A 0.4 kg stabilised camera hangs below a quadcopter's belly on a 2 mm plate, and four of these, two beside its middle and two near its rear corners, must hold that plate 16 mm below the washers on the belly. An M3 screw comes down from inside the hull and projects 6 mm, another comes up through the plate's 3.4 mm hole and also projects 6 mm, both on one axis; 8 mm above the plate a 3 mm lead passes, its centre about 6 mm from that axis. The weight hangs 4 mm behind the middle pair and 40 mm ahead of the rear pair. At full thrust without other payload the four carry about 12 N, of which each middle post takes about 5.5 N and each rear one about 0.5 N, in rain and vibration, and 1,600 are wanted a year.

Five and a half newtons are nothing for metal, so the post is shaped by its screws and by the lead. It is 16 mm long and threaded M3 from both ends; the two screws take 12 mm and cannot meet.

The foot is 7.5 mm across for the first 5 mm, which gives the plate a broad seat round its 3.4 mm hole and resists rocking. A short cone then narrows it to a 5 mm shank from 6.5 mm up. At the lead's height that leaves 6 − 2.5 − 1.5 = 2 mm between post and lead, where the full foot would leave 0.75 mm. The shank keeps 1 mm of metal round the thread.

Everything is round and on one axis, so the post is turned from aluminium 6061-T6 bar and anodised against rain.

CAD program (FreeCAD, mm):

```python
"""Gimbal post."""

import FreeCAD as App
import Part
from FreeCAD import Vector

ARM_Z = 386
M3_WASHER = (3.2, 7, 0.5)
FIN_Z = -77
PLATE_T = 2
MOUNT_AT, YAW_Y = (0, -90, 223), 10.5  # the yaw axis stands behind the ball's centre, over the centre of mass of all that pans
BALL_AT = (0, MOUNT_AT[1] - YAW_Y, MOUNT_AT[2])
YAW_MOTOR = (36, 17, 26)
YAW_Z = 42.5
CARRIER_Z, CARRIER_T = YAW_Z + YAW_MOTOR[1], PLATE_T
DAMPER_GAP = 6
HANGER_Z = CARRIER_Z + CARRIER_T + DAMPER_GAP
POST_L = ARM_Z + FIN_Z - BALL_AT[2] - HANGER_Z - PLATE_T - M3_WASHER[2]


def turned(profile):
    """Revolves (diameter, place along the axis) about z."""
    points = [Vector(d / 2, 0, s) for d, s in profile]
    face = Part.Face(Part.makePolygon([*points, points[0]]))
    return face.revolve(Vector(0, 0, 0), Vector(0, 0, 1), 360)


POST = [(7, 0), (7.5, 0.25), (7.5, 5), (5, 6.5), (5, POST_L)]

result = turned([(3, 0), *POST, (3, POST_L)])
Part.show(result)
```
